When power fails, a pin drops beside a robot joint's motor shaft and must catch it. This part is what the pin catches. It is also the middle plate of a slip clutch, which softens the blow.

- It turns on a steel sleeve 30 mm across, between two bronze rings 42 mm across that a disc spring presses together.
- The pin stands 33 mm from the axis. Its 4 mm tip is always in the wheel's plane while power is on; this must pass freely.
- Its collar, 8.5 mm across, must be struck. Dropped, it spans from 0.5 mm below the lower ring's face to 1.8 mm above. Lifted, it is 2.5 mm higher.
- The gear after the motor is 101:1, and the joint may move 1° at most before the catch.
- The clutch slips at up to 3 Nm.
- It runs dry, at up to 3,030 rpm.
- 12,000 a year.

One degree at the joint is 101° at the motor, so three teeth are too few. Four catch within 90°, or 0.89° at the joint.

Each tooth ends 30.5 mm from the axis. That passes the pin's thin tip with 0.5 mm to spare and overlaps its collar by 1.75 mm. At 1.5 mm thick the wheel stays within the dropped collar's height, and clears the lifted one by 0.5 mm.

A slip torque of 3 Nm puts about 100 N on a tooth. Over 8.6 mm from the ring's edge, on a root 5 mm wide, that is about 140 MPa. Spring steel, hardened after stamping, bears this and the blows on its flanks. A flat part in this number suits a press tool.

Between the teeth the body is a rounded square, 42 mm across its flats, so it backs the bronze rings fully. The 30.2 mm bore runs free on the sleeve.

The part in build123d (millimetres):

```python
"""Large star wheel."""

from dataclasses import dataclass
from math import acos, radians, sin, tan
from build123d import *

VEE = tan(radians(15))  # each flank of a clamp's 30 degree groove
TOOTH_FLANK = 30  # from the flange's face
TOOTH_PLAY = 0.2  # over the teeth's tips and between the faces, so that the flanks alone bear
CIRCLIP = {16: (15.2, 1, 2.2, 3.7), 22: (21, 1.2, 2.8, 4.2), 24: (22.9, 1.2, 3, 4.4), 30: (28.6, 1.5, 3.5, 5)}  # DIN 471, by shaft: groove, thick, back, lugs
GROOVE_PLAY = 0.1


@dataclass(frozen=True)
class Coupling:
    """A toothed rim below and a notched collar above, drawn together by a two-piece V-clamp under a rubber band. Radii; the band lies from z = 0 down."""
    neck: float
    outside: float  # over the band
    band: float  # width
    seat: float  # over the clamp
    bolt: float  # to the axes of the clamp's two screws
    crest: float  # of both flanges
    root: float
    bore: float
    flange: float  # from the band's middle to a flank, at the crest
    teeth: tuple  # count, height
    thread: int
    length: int
    ear: float  # from the clamp's split to a screw's head

    middle = property(lambda c: -c.band / 2)
    tips = property(lambda c: c.middle + c.teeth[1])
    face = property(lambda c: c.middle + TOOTH_PLAY)
    tooth_foot = property(lambda c: (c.teeth[1] + TOOTH_PLAY) / tan(radians(TOOTH_FLANK)))

    def flank(self, radius):
        return self.flange + VEE * (self.crest - radius)


WIDE = Coupling(neck=57, outside=57.5, band=12, seat=56.3, bolt=52, crest=48.4, root=45.4, bore=42.4, flange=2.6, teeth=(20, 1.2), thread=4, length=14, ear=6)
SLIDE_RING = 1.5
COLLAR = 2.5  # shoulder of the output flange
LIP = 1.5  # behind the rear motor bearing
SEAL_STOP = 1  # shoulder behind each lip seal
PLATE = 4
POST = 8  # bearing plate to board
TIE_POST = (1.8, 7)  # radius, height
BOARD = 1.6
STANDOFF = (15, 10)  # under and over the rear plate
REAR_PLATE = 1.5
STAR = (1.5, 4, 5)  # thick, teeth, tooth width
HUB_FLANGE = (0.3, 1.2)  # of the brake hub: above the plate, thick
LINING = 0.8  # friction ring
BRAKE_AT = 140
BRAKE_SEAT = 1.8  # boss under the pin's collar
BRAKE_PIN = (4, 8.5, 6, 2, 5)  # tip, collar, plunger, tail, knob
DISC = (0.6, 5.2)  # thick, above the board
RING = (4.6, 3)  # output encoder ring: wide, high
RING_GAP = 0.5
SENSOR = (10, 13, 3.2, 4)  # each of the output encoder's two heads: deep, wide, high, its screw to one side


@dataclass(frozen=True)
class Size:
    """One of the two joint sizes. Radii and heights in the module."""
    name: str
    coupling: Coupling
    barrel: float
    output: float  # the output flange's shoulder, below the port's axis
    port: float  # the port's face
    rim: float  # where the cap's sloping rim crosses the axis
    cap: tuple  # height, radius there, edge radius
    gear: tuple  # radius, rigid ring's radius, teeth's radius
    gear_z: tuple  # rigid ring's face, bearing's face, brim's back
    gear_screws: tuple  # into the housing: count, radius
    ring_screws: tuple  # into the rigid ring: count, radius
    gear_screw_lengths: tuple
    seal: tuple  # journal radius, width
    input_seal: tuple  # outside diameter, width
    v_ring: tuple  # wall, fitted height
    flange_plate: float
    floor: float
    stator: tuple  # radius, bore radius, end turns
    stack: tuple  # from, to
    top: float  # of the motor barrel
    bosses: tuple  # radius, angle
    bearing: tuple  # bore, outside, width, inner ring: diameters
    shaft: tuple  # radii: bore, end seats, rotor seat
    axle: tuple  # radii: bore, outside, interference in the flange
    board: tuple  # radius, flat on the port's side
    posts: float
    brake: float
    clutch: float  # radius of the friction rings
    disc_spring: tuple  # thick, fitted height, free height
    disc: float
    bundle: float  # radius of the room for the wires beside the board
    grip: tuple  # the grommet on the wires through the axle: radius of its bore, height of its stem
    wire_hole: float  # in the rear plate; the plugs pass it

    end = property(lambda s: SLIDE_RING - s.output)
    floor_top = property(lambda s: s.gear_z[2] + s.floor)
    front_bearing = property(lambda s: s.gear_z[2] + s.input_seal[1] + SEAL_STOP + 0.3)
    input_seat = property(lambda s: s.input_seal[0] / 2)
    datum = property(lambda s: s.input_seat - SEAL_STOP)
    output_seat = property(lambda s: s.gear[0] + SEAL_STOP)
    wave_z = property(lambda s: s.gear_z[0] + s.v_ring[1] + GROOVE_PLAY + CIRCLIP[2 * s.shaft[1]][1])
    yoke = property(lambda s: 0.88 * s.stator[0])
    tooth = property(lambda s: 0.18 * s.stator[1])
    plate_top = property(lambda s: s.top + PLATE)
    spring_z = property(lambda s: s.plate_top - LIP - 1)
    rear_bearing = property(lambda s: s.spring_z - s.bearing[2])
    star_z = property(lambda s: s.plate_top + sum(HUB_FLANGE) + LINING)
    clutch_top = property(lambda s: s.star_z + STAR[0] + LINING)
    clip_z = property(lambda s: s.clutch_top + s.disc_spring[1])
    pin_z = property(lambda s: s.plate_top + BRAKE_SEAT)
    axle_seat = property(lambda s: s.axle[1] - 0.3)
    board_z = property(lambda s: s.plate_top + POST)
    board_top = property(lambda s: s.board_z + BOARD)
    disc_z = property(lambda s: s.board_top + DISC[1])
    rear_z = property(lambda s: s.board_top + STANDOFF[0])
    ring_z = property(lambda s: s.rear_z - SENSOR[2] - RING[1] - RING_GAP)
    cap_seat = property(lambda s: s.rear_z + REAR_PLATE + STANDOFF[1])
    seal_z = property(lambda s: COLLAR + 0.5 - s.output)
    seal_top = property(lambda s: s.seal_z + s.seal[1])
    flange_z = property(lambda s: s.gear_z[0] - s.flange_plate)
    grease_z = property(lambda s: s.gear_z[1] - 3)
    sleeve = property(lambda s: s.shaft[1] + 3)
    disc_seat = property(lambda s: s.shaft[1] + 1)
    head_nose = property(lambda s: s.disc - 4)
    sensor_x = property(lambda s: -s.axle[1] - 1 - SENSOR[0] / 2)
    cooler_r = property(lambda s: s.posts - 2)
    tie_x = property(lambda s: s.board[1] - TIE_POST[0] - 0.3)


LARGE = Size("Large", WIDE, barrel=58, output=63.4, port=74.4, rim=41.5, cap=(66.5, 55, 5),
             gear=(55, 42.5, 32), gear_z=(-59, -49, -25), gear_screws=(12, 51), ring_screws=(16, 38.5), gear_screw_lengths=(30, 14), seal=(51, 4), input_seal=(32, 4), v_ring=(4, 6), flange_plate=6,
             floor=6.5, stator=(42.5, 26.5, 5), stack=(-10.5, 9.5), top=16, bosses=(46.5, 30), bearing=(25, 37, 7, 28.8),
             shaft=(10, 12, 15), axle=(8, 9.5, 0.03), board=(51, 46), posts=46, brake=33, clutch=21, disc_spring=(0.6, 1.1, 1.6), disc=25, bundle=2.7, grip=(1.8, 11), wire_hole=6.5)


def corners(points):
    """A closed outline as (start, end, centre or None). A third number on a point rounds that corner, or chamfers it if negative."""
    nodes = []
    for before, point, after in zip(points[-1:] + points[:-1], points, points[1:] + points[:1]):
        here = Vector(*point[:2])
        if len(point) == 2:
            nodes.append((here, None))
            continue
        back, on = (Vector(*before[:2]) - here).normalized(), (Vector(*after[:2]) - here).normalized()
        half = acos(back.dot(on)) / 2
        reach = point[2] / tan(half) if point[2] > 0 else -point[2]
        centre = here + (back + on).normalized() * (point[2] / sin(half)) if point[2] > 0 else None
        nodes += [(here + back * reach, centre), (here + on * reach, None)]
    return [(a, b, centre) for (a, centre), (b, _) in zip(nodes, nodes[1:] + nodes[:1]) if (b - a).length > 1e-6]


def outline(points, plane=Plane.XY):
    with BuildSketch(plane) as sketch:
        with BuildLine():
            for a, b, centre in corners(points):
                if centre is None:
                    Line(a, b)
                else:
                    ThreePointArc(a, centre + ((a + b) / 2 - centre).normalized() * (a - centre).length, b)
        make_face()
    return sketch.sketch


def slab(points, low, high, mode=Mode.ADD, plane=Plane.XY):
    extrude(outline(points, plane.offset(low)), high - low, dir=plane.z_dir, mode=mode)


def star_points(s):
    """Its teeth pass the brake pin's thin tip, and strike its collar."""
    teeth, half = STAR[1], STAR[2] / 2
    tip = s.brake - BRAKE_PIN[0] / 2 - 0.5
    points = []
    for k in range(teeth):
        turn = Rot(Z=BRAKE_AT + (k + 0.5) * 360 / teeth)
        points += [(*tuple((turn * Pos(x, y)).position)[:2], r) for x, y, r in ((s.clutch, -half, 1.5), (tip, -half, 0.8), (tip, half, 0.8), (s.clutch, half, 1.5), (s.clutch, s.clutch, s.clutch - half - 2))]
    return points


def star_bore(s):
    return s.sleeve + 0.1


s = LARGE

with BuildPart() as star:
    slab(star_points(s), 0, STAR[0])
    Hole(star_bore(s))

result = star.part
```
